This part hangs a 61 kg geared motor on a spindle's bearing unit and sets the distance between two gears, 235 mm, against a reaction of 2,800 N m, at most 4,350. From the spindle's axis and the bearing unit's rear face: a 150 mm hub stands out 17.5 mm, with eight M10 threads on 205 mm, every 30 degrees from 150 to 390 but none at 270; 235 mm below, the reducer's 130 mm spigot enters 3.5 mm from the front and a bearing bell of the same diameter 5.5 mm from behind, both with M10 screws on 165 mm, eight into the reducer every 45 degrees from 22.5, and five from the bell into this part every 45 degrees from 180 to 360; two 32 mm guide tubes sit level with them, 190 mm each side; and the large gear turns 20 mm behind the face. A 10 mm locating pin stands out 10 mm on the 205 mm circle, at 195 degrees as seen from behind. This part also holds two M8 × 1 grease nipples, each with a pipe union opposite, 185 mm each side and 105 mm below the axis, and two M6 standoffs for the gear guard, 200 mm each side and 55 mm above it. The drive goes in through an opening 464 mm wide whose top edge is 85 mm above the axis: a hoist sets its tubes on two guide bars while this part is still outside, and it then slides in along them, hanging 1 mm low; 25 are made a year.

Both gear axes depend on this one piece, so its two bores are milled in one set-up and jig-ground, and its faces are ground parallel. It is S355, faced from 25 mm plate to 18 mm, which leaves 2 mm to the gear. Screw heads are therefore sunk 10.5 mm.

Eight M10 of class 12.9 hold by friction 8 × 50 kN × 0.12 × 102.5 mm = 4.9 kN m, more than the highest torque. The teeth also push the plate sideways, with 4,350 N m / (190 mm × cos 20°) = 24 kN at that torque. Friction alone cannot hold both: the screws' own centre lies 22 mm below the axis, the moment about it is 22.9 kN × 168 mm = 3.84 kN m, and the worst screw would need about 4.0 + 3.0 = 7.0 kN, and has 50 × 0.12 = 6. The hub takes the push as soon as its slight play is used up. At 2,800 N m the worst screw needs 4.5 kN, and friction holds both.

The top ends 70 mm above the axis to pass the opening, lower than the hub's bore reaches. The bore is left open there by a 100 mm gap. Some 276 degrees of it remain, so it still centres. A 2 mm lead-in lifts the drive onto the hub.

The width of 436 mm clears the opening by 14 mm a side. Two 30 mm holes near the top take the hoist's sling.

The part in CadQuery (millimetres):

```python
"""Reducer plate. Its two bores set the gears' centres, and its ground faces keep them parallel.

Seen from behind, with the spindle's axis at x = y = 0; z = 0 is the face towards the gear, and z = -18 lies on the bearing unit's rear face.
"""

from math import cos, radians, sin
import cadquery as cq

PIN_ANGLES = (255, 195)
PIN_SLIP = 10.5
NIPPLES_AT = [(185, -105), (-185, -105)]
REAR_COVER_HUB = 150
REAR_PCD = 205
MODULE = 5
GEAR_TEETH = 76
PINION_TEETH = 18
CENTRES = MODULE * (GEAR_TEETH + PINION_TEETH) / 2
PINION_AT = (0, -CENTRES)
PLATE_T = 18
PLATE_W = 436
PLATE_SPAN = (-262, 70)
PLATE_ROUND = 100
PLATE_FORK = 100
PLATE_SINK = 10.5
PLATE_SCREWS = [a for a in range(150, 391, 30) if a != 270]
PLATE_LEAD_IN, SLING_HOLE, SLING_HOLES = 2, 30, [(-160, 30), (160, 30)]  # a hoist hangs the drive on the guide bars by these holes
GUIDES_AT = [(-190, -CENTRES), (190, -CENTRES)]
RUNNER_SEAT = 32
REDUCER_SPIGOT = 130
REDUCER_PCD = 165
STANDOFFS_AT = [(-200, 55), (200, 55)]
CLEAR = {3: 3.4, 4: 4.5, 6: 6.6, 8: 9, 10: 11, 12: 13.5, 16: 17.5}
COUNTERBORE = {10: 18, 12: 20, 16: 26}


def polar(r, angle):
    return r * cos(radians(angle)), r * sin(radians(angle))


def spaced(count, start=0):
    return [start + k * 360 / count for k in range(count)]


def shifted(at, places):
    return [(at[0] + u, at[1] + v) for u, v in places]


def pilot_bore(d, top, bottom, lead_in=1):
    """A through bore with a lead-in at both ends."""
    r = d / 2
    return (
        cq.Workplane("XZ")
        .polyline([
            (0, top), (r + lead_in, top), (r, top - lead_in),
            (r, bottom + lead_in), (r + lead_in, bottom), (0, bottom),
        ])
        .close()
        .revolve(360, (0, 0, 0), (0, 1, 0))
    )


PLATE_HOLES = [polar(REAR_PCD / 2, a) for a in PLATE_SCREWS]
PLATE_PIN = polar(REAR_PCD / 2, PIN_ANGLES[1])
REDUCER_HOLES, BELL_HOLES = ([polar(REDUCER_PCD / 2, a) for a in angles] for angles in (spaced(8, 22.5), range(180, 361, 45)))
PLATE_BORES = [((0, 0), REAR_COVER_HUB, PLATE_LEAD_IN), (PINION_AT, REDUCER_SPIGOT, 0.5)]  # place, diameter, lead-in

half, (low, high) = PLATE_W / 2, PLATE_SPAN
nose = shifted(PINION_AT, [polar(PLATE_ROUND, a) for a in (235, 270, 305)])

plate = (
    cq.Workplane("XY")
    .moveTo(*nose[0])
    .threePointArc(nose[1], nose[2])
    .lineTo(half, low)
    .lineTo(half, high)
    .lineTo(-half, high)
    .lineTo(-half, low)
    .close()
    .extrude(-PLATE_T)
    .edges("|Z and (<X or >X)")
    .fillet(10)
)

# open on top, to pass the door opening
plate = plate.cut(
    cq.Workplane("XY").center(0, PLATE_W / 2).rect(PLATE_FORK, PLATE_W).extrude(-PLATE_T)
)

for at, d, lead_in in PLATE_BORES + [(at, RUNNER_SEAT, 0.5) for at in GUIDES_AT]:
    plate = plate.cut(pilot_bore(d, 0, -PLATE_T, lead_in).translate((at[0], at[1], 0)))

plate = (
    plate.pushPoints(PLATE_HOLES + shifted(PINION_AT, REDUCER_HOLES))
    .cboreHole(CLEAR[10], COUNTERBORE[10], PLATE_SINK)
)

for d, places in (
    (SLING_HOLE, SLING_HOLES),
    (10, shifted(PINION_AT, BELL_HOLES)),
    (PIN_SLIP, [PLATE_PIN]),
    (8, NIPPLES_AT),
    (6, STANDOFFS_AT),
):
    plate = plate.pushPoints(places).hole(d)

result = plate
```
